Some users want short-throw links, or a small plate tied down on all sides, on a servo's output shaft. This part gives them attachment points on four sides of the axis, at least three a side in a straight row, between 6 and 9 mm from the axis. They use 1.4 mm wire.

It fits a shaft with 25 straight-sided V teeth, 5.9 mm across and 3.4 long, whose flanks would meet at 5.98 and 5.28. An M2.5 x 5 screw with a 4.3 mm head holds it from the end. From the shaft's end down to the servo's deck is 4.3 mm, and the part must turn freely above that deck.

One link may carry the full stall torque of 0.38 N m. Fitting is by hand. Make 200,000 a year, for indoor use.

With points on all sides, separate arms would gain nothing, so the plate is a full disc 20.8 mm across. Twelve 1.6 mm holes lie in four straight rows, 7 mm from the axis and 3.5 apart. The middle holes are therefore at 7 mm and the outer ones at 7.8, with about 1.8 mm of plate left outside them.

The worst link force is 0.38 / 0.007 = 54 N. On a 1.4 mm wire in a 1.6 mm plate that presses with 54 / (1.4 x 1.6) = 24 MPa, which PA6 can carry. It also moulds in one piece with the fine socket teeth.

The hub is 8.4 mm across and 5 high. Its socket, 3.2 mm deep and 0.03 tight on the flanks, leaves 1.1 mm over the deck and has a lead-in for pushing on by hand. A recess 5 mm wide and 0.6 deep seats the screw head.

CAD program (FreeCAD, mm):

```python
"""Disc horn, drawn upside down: its outer face lies on z = 0, and the socket opens upward, toward the servo."""

from math import cos, radians, sin, tan

import FreeCAD as App
import Part
from FreeCAD import Vector

LEAD_IN = 0.3
SPLINE_TEETH = 25
SPLINE_APEX_D, SPLINE_VALLEY_D = 5.98, 5.28  # where its straight flanks would meet
HUB_D = 8.4
HORN_SCREW_HOLE = 2.9
DISC_D = 20.8
LINK_HOLE = 1.6
DISC_ROW_R, DISC_ROW_PITCH = 7, 3.5
HORN_THICK, HUB_HIGH, SOCKET_DEPTH, HEAD_SEAT_D, HEAD_SEAT_DEPTH = 1.6, 5, 3.2, 5, 0.6
SOCKET_TIGHT, SOCKET_TIP_D, HORN_DRAFT = 0.03, 5.42, 1  # conditioned, a horn grips on its flanks and goes on with a thumb's force
UP = Vector(0, 0, 1)


def polar(r, angle):
    return r * cos(radians(angle)), r * sin(radians(angle))


def drafted(d, z, amount, way=1):
    """A disc of diameter d at height z, extruded up (1) or down (-1) with draft on its side."""
    return Part.makeCone(d / 2, d / 2 - amount * tan(radians(HORN_DRAFT)), amount, Vector(0, 0, z), Vector(0, 0, way))


def serration(z, depth, tight=0):
    """The straight flanks of the 25T serration, from height z up."""
    points = [Vector(*polar(((SPLINE_VALLEY_D, SPLINE_APEX_D)[k % 2] - tight) / 2, k * 180 / SPLINE_TEETH), z) for k in range(2 * SPLINE_TEETH)]
    return Part.Face(Part.makePolygon(points + points[:1])).extrude(Vector(0, 0, depth))


def horn(plate, holes):
    hub = drafted(HUB_D, HORN_THICK, HUB_HIGH - HORN_THICK)
    body = plate.fuse(hub).removeSplitter()
    # 25T socket with a lead-in
    floor = HUB_HIGH - SOCKET_DEPTH
    tips = Part.makeCylinder(SOCKET_TIP_D / 2, SOCKET_DEPTH, Vector(0, 0, floor))
    lead_in = Part.makeCone(SOCKET_TIP_D / 2 - 0.1, SOCKET_TIP_D / 2 + LEAD_IN - 0.1, LEAD_IN, Vector(0, 0, HUB_HIGH - LEAD_IN))
    body = body.cut(serration(floor, SOCKET_DEPTH, SOCKET_TIGHT))
    for tool in (tips, lead_in):
        # half a tooth round, so that the seam runs through an open apex
        body = body.cut(tool.rotated(Vector(0, 0, 0), UP, 180 / SPLINE_TEETH))
    body = body.cut(Part.makeCylinder(HORN_SCREW_HOLE / 2, HUB_HIGH))
    body = body.cut(Part.makeCylinder(HEAD_SEAT_D / 2, HEAD_SEAT_DEPTH))
    for hole in holes:
        body = body.cut(Part.makeCylinder(LINK_HOLE / 2, HORN_THICK, hole))
    return body.removeSplitter()


plate = drafted(DISC_D, HORN_THICK, HORN_THICK, -1)

result = horn(plate, [App.Rotation(UP, angle).multVec(Vector(DISC_ROW_R, k * DISC_ROW_PITCH, 0)) for angle in (0, 90, 180, 270) for k in (-1, 0, 1)])
Part.show(result)
```
